Design the holder for a racing drone's camera. Datum: midway between two posts, on the deck they stand on; x forward.

The posts are at y = ±11, 4.5 mm in diameter and 4.8 mm over their knurl, with feet that flare below 2.8 mm, to 5.3 mm in diameter at a height of 1.2 mm. They are the only support. A nut and screw tip, 5.5 mm wide, stand 2.5 mm high at the datum. An upper deck rests on the posts at 25 mm; its front edge is notched back to x = -2 on the centre line and x = 2 at y = ±7.

The camera is 14 mm square, with M2 screws in its sides and a lens up to 12 mm across. It looks up 45 to 55 degrees and must survive frontal crashes. Propellers sweep circles of 63.5 mm radius about (42.5, ±66.5); stay 2 mm clear. We build 400 a year.

Frontal crashes decide the material: a soft holder folds and springs back, so I use 95 Shore A TPU, injection moulded. The halves part on the middle plane, one core forms the camera seat from behind, another forms the lens bore from the front, and two pins form the sleeves' bores from below.

The sleeves are bored 4.4 mm, so they stretch over the posts and grip the knurl without screws. The underside rests on the flares, 2 mm above the deck, and a hollow behind the chin clears the nut and screw tip.

The seat is 14.2 mm wide, open to the rear and tilted 51 degrees. The side screws draw the soft cheeks on to the camera, and their heads sit on flat spots. Ahead of it a hood with a 12.4 mm bore and a 1.3 mm wall shields the lens. The shell's front corners come closest to the propellers and clear them by 2.8 mm. The sleeves are scooped away on the side facing the propeller tips.

CAD program (build123d, mm):

```python
"""Camera mount. A soft shell that holds the camera by its sides and runs out in a lens hood, between two sleeves.

Origin midway between the posts, at the mount's underside: 2 mm above the deck.
"""

from math import cos, radians, sin
from build123d import *

POST_Y = 11
POST_H = 25
POST_D = 4.5
MOUNT_LIFT = 2  # it stands on the flares of the standoffs
MOUNT_H = POST_H - MOUNT_LIFT
SLEEVE_D, SLEEVE_LEAD_IN = 6.8, 0.4
SLEEVE_BORE = POST_D - 0.1  # stretched over the standoff: 0.2 a side tight on the crests of the knurl
CAMERA_TILT, CAMERA_X, CAMERA_Z = 51, 4.6, 15.5  # lens axis, through the side screws
CAMERA_W, CAMERA_R = 14, 1.5  # nano camera standard, 14 x 14 with M2 side screws
SEAT_W = CAMERA_W + 0.2  # the side screws draw the soft cheeks on to the camera
SEAT_BACK, SEAT_FRONT, LENS_FROM = -20, 3, 5  # along the lens axis: open to the rear, and square to 3 ahead of the side screws
SPOT_D, SPOT_Y, SIDE_HOLE_D = 4.2, 8.1, 2.2  # a flat seat for the head of each side screw
HOOD_D, LENS_D, HOOD_FROM, HOOD_L, HOOD_EDGE_R = 15, 12.4, 6, 11, 0.5
HOOD_MOUTH = [(-9, HOOD_L, 0), (-2, HOOD_L, 6), (1.8, 8.9, 2.5), (5, HOOD_L, 4), (9, HOOD_L, 0)]  # across and along the lens axis
SHELL_ROWS = [(4, 7.6, 7.6, 7.8, 3.8), (2.5, 7.9, 7.9, 8.2, 2.4), (-0.5, 8, 8, 8.3, 2.4), (-4, 8, 8.4, 8.4, 2.7),
              (-8, 8, 9.3, 8.8, 3.1), (-12, 8, 10.9, 9.6, 3.6), (-17, 8, 14, 11, 4.4)]
SHELL_BACK_X = -1
WEB, WEB_R = [(0, 6, 0), (4.2, 6, 0), (4.8, 7.9, 1.5), (1, 11.7, 0), (0, 11.7, 0)], 2  # blends a sleeve into the shell
CHIN_ROOM_X, CHIN_ROOM_W, CHIN_ROOM_R = 4.4, 13, 1  # the room behind the chin clears the nut and screw tip
CHEEK_WINDOW = [(6, 8.2, 0.6), (9.7, 12.7, 0.6), (9.2, 15, 0.5), (7.2, 13.8, 0.8), (6.1, 11.5, 1.5)]  # x, height
SCOOP = [(5, 1, 0), (1.7, 7, 15), (0.2, 12.5, 10), (0, 17.9, 0.8), (5, 18.7, 0)]  # clears the propeller tip: outward, height
SCOOP_W, SCOOP_TURN = 10, 61
SLEEVES = [(0, POST_Y), (0, -POST_Y)]
LENS = Plane((CAMERA_X, 0, CAMERA_Z), x_dir=Vector(1, 0, 0).rotate(Axis.Y, 90 - CAMERA_TILT), z_dir=Vector(1, 0, 0).rotate(Axis.Y, -CAMERA_TILT))


def rounded(corners):
    """The face inside a ring of corners (x, y, radius)."""
    with BuildSketch() as sketch:
        with BuildLine():
            FilletPolyline([c[:2] for c in corners], radius=[c[2] for c in corners], close=True)
        make_face()
    face = sketch.face()
    return face if face.normal_at().Z > 0 else -face


def both_sides(half):
    """Corners mirrored about the x axis."""
    return half + [(x, -y, r) for x, y, r in half[::-1] if y]


turn = radians(SCOOP_TURN)
with BuildPart() as mount:
    # Hood, with its saddle-shaped mouth
    with BuildSketch(LENS.offset(HOOD_FROM)):
        Circle(HOOD_D / 2)
        Circle(LENS_D / 2, mode=Mode.SUBTRACT)
    extrude(amount=HOOD_L)
    with BuildSketch(Plane(LENS.origin, x_dir=LENS.x_dir, z_dir=(0, -1, 0))):
        add(rounded(HOOD_MOUTH + [(HOOD_MOUTH[-1][0], 2 * HOOD_L, 0), (HOOD_MOUTH[0][0], 2 * HOOD_L, 0)]))
    extrude(amount=HOOD_D, both=True, mode=Mode.SUBTRACT)
    fillet([e for e in mount.edges().filter_by(GeomType.LINE, reverse=True) if LENS.to_local_coords(e @ 0.5).Z > HOOD_FROM + 1], HOOD_EDGE_R)
    # Shell, blended into the hood and swept down into the chin
    sections = [LENS.offset(at) * rounded(both_sides([(chin, half, r), (-roof, half, r)])) for at, roof, chin, half, r in SHELL_ROWS]
    with BuildSketch(LENS.offset(HOOD_FROM), mode=Mode.PRIVATE) as hood:
        Circle(HOOD_D / 2)
    loft([sections[0], hood.sketch])
    loft(sections)
    split(bisect_by=Plane.YZ.offset(SHELL_BACK_X))
    split(bisect_by=Plane.XY)
    # Sleeves, on their webs
    with BuildSketch() as sleeves:
        with Locations(SLEEVES[0]):
            Circle(SLEEVE_D / 2)
        add(rounded(WEB))
        fillet(sleeves.vertices().filter_by_position(Axis.Y, WEB[2][1] + 1, POST_Y + 1).sort_by(Axis.X)[-1], WEB_R)
        mirror(about=Plane.XZ)
    extrude(amount=MOUNT_H)
    # Camera seat, lens bore, and the room behind the chin
    with BuildSketch(LENS.offset(SEAT_FRONT)) as seat:
        RectangleRounded(SEAT_W, SEAT_W, CAMERA_R)
    with BuildSketch(LENS.offset(LENS_FROM)) as bore:
        Circle(LENS_D / 2)
    loft(mode=Mode.SUBTRACT)
    extrude(seat.sketch, amount=SEAT_BACK - SEAT_FRONT, mode=Mode.SUBTRACT)
    extrude(bore.sketch, amount=HOOD_L, mode=Mode.SUBTRACT)
    with BuildSketch():
        RectangleRounded(2 * CHIN_ROOM_X, CHIN_ROOM_W, CHIN_ROOM_R)
    extrude(amount=MOUNT_H / 2, mode=Mode.SUBTRACT)
    # Side screws and cheek windows
    with BuildSketch(Plane.XZ):
        with Locations((CAMERA_X, CAMERA_Z)):
            Circle(SIDE_HOLE_D / 2)
        add(rounded(CHEEK_WINDOW))
    extrude(amount=POST_Y, both=True, mode=Mode.SUBTRACT)
    for side in (1, -1):
        with BuildSketch(Plane((CAMERA_X, side * SPOT_Y, CAMERA_Z), z_dir=(0, side, 0))):
            Circle(SPOT_D / 2)
        extrude(amount=SLEEVE_D, mode=Mode.SUBTRACT)
    # Scoops that face the front motors, and the sleeves' bores
    for side in (1, -1):
        with BuildSketch(Plane((0, side * POST_Y, 0), x_dir=(cos(turn), side * sin(turn), 0), z_dir=(side * sin(turn), -cos(turn), 0))):
            add(rounded(SCOOP))
        extrude(amount=SCOOP_W / 2, both=True, mode=Mode.SUBTRACT)
    with Locations(Plane.XY.rotated((180, 0, 0))):
        with Locations(*SLEEVES):
            CounterSinkHole(SLEEVE_BORE / 2, SLEEVE_BORE / 2 + SLEEVE_LEAD_IN, counter_sink_angle=90)

result = mount.part
```
